A needle carrier stands on a raised plate beside an opening, and its needle works down inside that opening. This part bridges the two. x is horizontal from the carrier's inner edge, negative towards the opening; heights are from the plate's top.

- Carrier: vertical face at x −9. Two M3 screws come through it on the centreline, at heights 23.5 and 31.5.
- Needle holder: 10 wide, top face at height −6.5. One M3 screw comes up through it at x −37.
- Needle tip at x −102, pressing with 0.1 N. It may give 1 µm at most.
- The plate reaches in to x −11. The carrier moves 5 mm every way.
- Two per machine, 120 a year.

The path goes out over the plate's edge and then down, so the arm is an L, profiled from 6061-T6 flat bar, 8 thick. That is narrower than the holder and wide enough for M3 threads.

The upper member lies between heights 20 and 35. That gives each of the two screws 3.5 mm to the edge, and still leaves 15 mm over the plate with the carrier at its lowest. The leg is 10 wide, from x −42 to −32, so it keeps 16 mm from the plate's edge even when the carrier is drawn fully back.

Stiffness comes easily: 0.1 × 93³ / (3 × 69 000 × 2250) = 0.2 µm at the tip from the upper member, and about as much again from the leg. The inner corner keeps a 3.5 mm radius. All three threads are 8 deep and tapped in a jig, two in the root and one up into the foot.

The part in CadQuery (millimetres):

```python
"""Probe arm."""

import cadquery as cq

PITCH = {2: 0.4, 2.5: 0.45, 3: 0.5, 4: 0.7, 5: 0.8, 6: 1, 8: 1.25}
VEE_H = 4
SLIDE_PLATE = 7
SLIDE_H = 2 * SLIDE_PLATE + VEE_H
BRIDGE_X = 16
ARM_PLATE_X = BRIDGE_X - SLIDE_H
ARM_PLATE_T = 7
ARM_X, ARM_LEG, ARM_T, ARM_LOW, ARM_HIGH, ARM_BOLTS = -42, 10, 8, 20, 35, (23.5, 31.5)
HOLDER_Z = -11
HOLDER_H = 9


def tapped(body, m, depth, face, points):
    """A blind thread, with its core hole three pitches deeper."""
    body = body.copyWorkplane(face).pushPoints(points).hole(m, depth)
    return body.copyWorkplane(face).pushPoints(points).hole(m - PITCH[m], depth + 3 * PITCH[m])


root, knee, foot = ARM_PLATE_X - ARM_PLATE_T, ARM_X + ARM_LEG, HOLDER_Z + HOLDER_H / 2
arm = (
    cq.Workplane("XZ")
    .polyline([(ARM_X, foot), (knee, foot), (knee, ARM_LOW), (root, ARM_LOW), (root, ARM_HIGH), (ARM_X, ARM_HIGH)])
    .close()
    .extrude(ARM_T / 2, both=True)
    .edges(cq.selectors.NearestToPointSelector((knee, 0, ARM_LOW)))
    .fillet(3.5)
)
arm = tapped(arm, 3, 8, cq.Workplane("YZ", origin=(root, 0, 0)), [(0, z) for z in ARM_BOLTS])
arm = tapped(arm, 3, 8, cq.Workplane("YX", origin=(ARM_X + ARM_LEG / 2, 0, foot)), [(0, 0)])

result = arm
```
